Plugs and cables stick out of a small drive on a running robot's shin, where the other foot can kick them. Protect them, but let air and two cables through. The shin's flat face is zero: the drive's body, 58 mm across, stands 3.5 mm out of it, and the cable bends reach 29.5 mm. Two M2.5 threads lie on a 65 mm circle round the drive's axis, 90 degrees apart. A moving 12 mm rod passes with its centre 28.5 mm above the face and comes as near as 36 mm to the axis when its 56 mm crank stands 50 degrees from square to the shin; the ankle's full pitch and roll together would bring it to 25 mm. Allow for rain and 200 pieces a year.

A kick is best met by a rounded cage that gives a little, so I print this in ASA. Its mouth is 59 mm across and slips over the drive. The wall, about 2 mm thick, leans inward as it rises to a 2 mm roof whose inside is at 30 mm, just above the cable bends. At the rod's height the cage is under 30 mm in radius, and the rod's near side comes no closer than 30 mm while its crank stays within 50 degrees of square to the shin. With the ankle at 30 degrees of pitch and 25 of roll together, the near side would swing in to 19 mm and strike the cage. A slimmer cage wouldn't help, as the cables rise from their plugs only 20 mm from the axis on that side. So I ask the controller's designer to stop both ankle cranks at 50 degrees either side of square before the robot runs with this cage. Full pitch alone takes 40 degrees and full roll alone 31, so the ankle loses only the far corners where the two meet.

Four windows, 22 x 20 mm, let cables leave in the direction they need and let heat out; two rings of slots in the roof help. The windows are closed at the foot, so each plug goes through its window before it goes into its socket. Two ears on the foot ring take the screws, and a channel cut into the wall above each lets the driver come straight down. At its foot it leaves only 0.45 mm of wall, but the pillar there is 33 mm wide, and the 28 mm beside the channel take the kick.

The part in build123d (millimetres):

```python
"""Ankle guard. A cage over the plugs of an ankle drive."""

import math
from dataclasses import dataclass
from build123d import *

CLEAR = {2: 2.4, 2.5: 2.9, 3: 3.4, 4: 4.5, 5: 5.5, 6: 6.6}
COUNTERBORE = {2: 4.3, 2.5: 5.1, 3: 6.2, 4: 7.8, 5: 9.5, 6: 11}
CUT = Mode.SUBTRACT
HANGING = (Align.CENTER, Align.CENTER, Align.MAX)


def polar(r, angle, centre=(0, 0)):
    return centre[0] + r * math.cos(math.radians(angle)), centre[1] + r * math.sin(math.radians(angle))


def disc(d, *centres):
    with BuildSketch() as s:
        with Locations(*(centres or [(0, 0)])):
            Circle(d / 2)
    return s.sketch


def plate(u0, u1, v0, v1, r=0):
    with BuildSketch() as s:
        with Locations(((u0 + u1) / 2, (v0 + v1) / 2)):
            RectangleRounded(abs(u1 - u0), abs(v1 - v0), r) if r else Rectangle(abs(u1 - u0), abs(v1 - v0))
    return s.sketch


def figure(points, r=0):
    """A polygon with its corners rounded."""
    if sum(a[0] * b[1] - a[1] * b[0] for a, b in zip(points, points[1:] + points[:1])) < 0:
        points = points[::-1]
    with BuildSketch() as s:
        Polygon(*points, align=None)
        if r:
            fillet(s.vertices(), r)
    return s.sketch


def grille(centre, radii, width, count, web):
    """Rings of curved vent slots."""
    with BuildSketch() as s:
        for r in radii:
            half = 180 / count - math.degrees((web + width) / 2 / r)
            for k in range(count):
                middle = (k + 0.5) * 360 / count
                SlotArc(Edge.make_three_point_arc(*(polar(r, middle + a, centre) for a in (-half, 0, half))), width)
    return s.sketch


def slab(sketch, axis, a, b, mode=Mode.ADD, at=Location()):
    """Extrudes a sketch along an axis from a to b. It is drawn in (y, z), (x, z) or (x, y)."""
    low, high = sorted((a, b))
    plane = {"x": Plane.YZ.offset(low), "y": Plane.XZ.offset(-high), "z": Plane.XY.offset(low)}[axis]
    place = at * plane.location
    return extrude(place * sketch, high - low, dir=Plane(place).z_dir, mode=mode)


def half_section(points):
    """A lathe profile of (diameter, z); a third number chamfers that corner."""
    corners, out = [Vector(p[0] / 2, p[1]) for p in points], []
    for k, (p, c) in enumerate(zip(points, corners)):
        out += [c + (n - c).normalized() * p[2] for n in (corners[k - 1], corners[(k + 1) % len(points)])] if len(p) > 2 else [c]
    return Plane.XZ * figure([(p.X, p.Y) for p in out])


def turned(*points, mode=Mode.ADD):
    return revolve(half_section(points), Axis.Z, mode=mode)


def circle_of(place, d, angles):
    return [place * Pos(*polar(d / 2, a)) for a in angles]


def raised(places, by):
    return [p * Pos(0, 0, by) for p in places]


def holes(places, d, depth):
    with Locations(*places):
        Cylinder(d / 2, depth, align=HANGING, mode=CUT)


def screw_holes(places, size, grip, sunk=0):
    """Clearance holes under the heads' seats, and counterbores above them."""
    holes(places, CLEAR[size], grip)
    if sunk:
        holes(raised(places, sunk), COUNTERBORE[size], sunk)


BEARINGS = {  # bore, over the inner ring, outside, width
    "6801": (12, 14.9, 21, 5), "6802": (15, 17.9, 24, 5), "6803": (17, 19.9, 26, 5), "6804": (20, 23.8, 32, 7), "6001": (12, 17.2, 28, 8),
    "CRBS808": (80, 87, 96, 8), "CRBS608": (60, 67, 76, 8), "CRBT405": (40, 44.5, 51, 5),
}


@dataclass(frozen=True)
class Drive:
    """Diameters, and depths behind the output face."""
    size: str
    d: float
    length: float
    flange: float
    pilot: float
    face: float  # front of the mounting flange
    back: float  # its rear
    bolt: float
    bolt_length: float
    bolts: int
    bolt_circle: float
    dowel_angles: tuple  # two dowels on the bolt circle take the torque into the link
    out_screw: float
    out_angles: tuple
    out_circle: float
    pin: float
    clamp: tuple  # the screws that draw flange and carrier together across the output bearing's inner ring
    clamp_circle: float
    clamp_angles: tuple
    keeper: tuple  # the retainer's own screws
    seal: tuple
    nose: float  # front of the output bearing
    bearing: str
    gear_d: float
    gear_length: float
    ring_pitch: float
    stages: tuple
    wall: float  # the bearing plate, and the winding heads
    rotor_bearing: str
    sun_seat: float
    stator: float
    stack: float
    rotor: tuple
    sleeve: float
    lead: float
    board_gap: float  # behind the winding heads
    cover_floor: float
    grams: tuple  # stator, rotor, gear ring, carrier, sun, output bearing
    gears: str

    split = property(lambda s: s.nose + 1)
    gear_front = property(lambda s: s.nose + BEARINGS[s.bearing][3])
    gear_rear = property(lambda s: s.gear_front + 0.5 + s.gear_length)
    core = property(lambda s: s.gear_rear + 2 * s.wall + 0.5)
    motor_rear = property(lambda s: s.core + s.stack + s.wall)
    board = property(lambda s: s.motor_rear + s.board_gap)
    rotor_shoulder = property(lambda s: s.gear_rear + 2 * BEARINGS[s.rotor_bearing][3] + BEARING_GAP)
    rotor_disc = property(lambda s: s.board - READING_GAP - CODE_DISC_T)
    rotor_seat = property(lambda s: BEARINGS[s.rotor_bearing][1] - 0.4)
    joint = property(lambda s: s.board + 3)
    recess = property(lambda s: s.d - 1.8)
    cover_circle = property(lambda s: s.d - 5.2)
    cover_seat = property(lambda s: s.board + 4)
    lead_circle = property(lambda s: s.stator - 7)
    bolt_angles = property(lambda s: [(k + 0.5) * 360 / s.bolts for k in range(s.bolts)])
    dowel = property(lambda s: (s.bolt, s.bolt_length - 2))
    dowel_in = property(lambda s: s.dowel[1] - s.back + s.face + 0.5)
    ratio = property(lambda s: s.stages[0] * s.stages[1])


SMALL = Drive("Small", d=58, length=50, flange=70, pilot=52, face=2, back=8.5, bolt=2.5, bolt_length=12, bolts=4, bolt_circle=64, dowel_angles=(90, 270),
              out_screw=4, out_angles=(0, 120, 240), out_circle=28, pin=3, clamp=(3, 10), clamp_circle=31, clamp_angles=(30, 150, 270),
              keeper=(2, 4), seal=(43, 49, 2.5), nose=5, bearing="CRBT405", gear_d=49, gear_length=12, ring_pitch=45, stages=(4, 5), wall=2, rotor_bearing="6801", sun_seat=10.5,
              stator=48, stack=12, rotor=(29, 35), sleeve=8, lead=1.2, board_gap=2.5, cover_floor=1.3, grams=(82, 40, 27, 63, 3, 27), gears="Small")
BEARING_GAP = 1
CODE_DISC_T = 1.5
READING_GAP = 1.3
GUARD_ANGLES = (135, 225)

with BuildPart() as p:
    turned((59, 0), (69, 0), (69, 3), (63.5, 3), (58, 24), (50, 32), (0, 32), (0, 30), (48.5, 30), (54, 23.5), (59, 4))
    slab(disc(9, *[polar(SMALL.bolt_circle / 2 + 0.5, a) for a in GUARD_ANGLES]) - disc(60), "z", 0, 3)
    slab(grille((0, 0), (9, 17), 4.5, 3, 4), "z", 29, 32, CUT)
    for a in (-75, 0, 75, 180):
        slab(plate(-11, 11, 3, 23, 4), "x", 20, 40, CUT, Rot(0, 0, a))
    screw_holes(circle_of(Pos(0, 0, 3), SMALL.bolt_circle + 1, GUARD_ANGLES), 2.5, 3, 25)

result = p.part
```
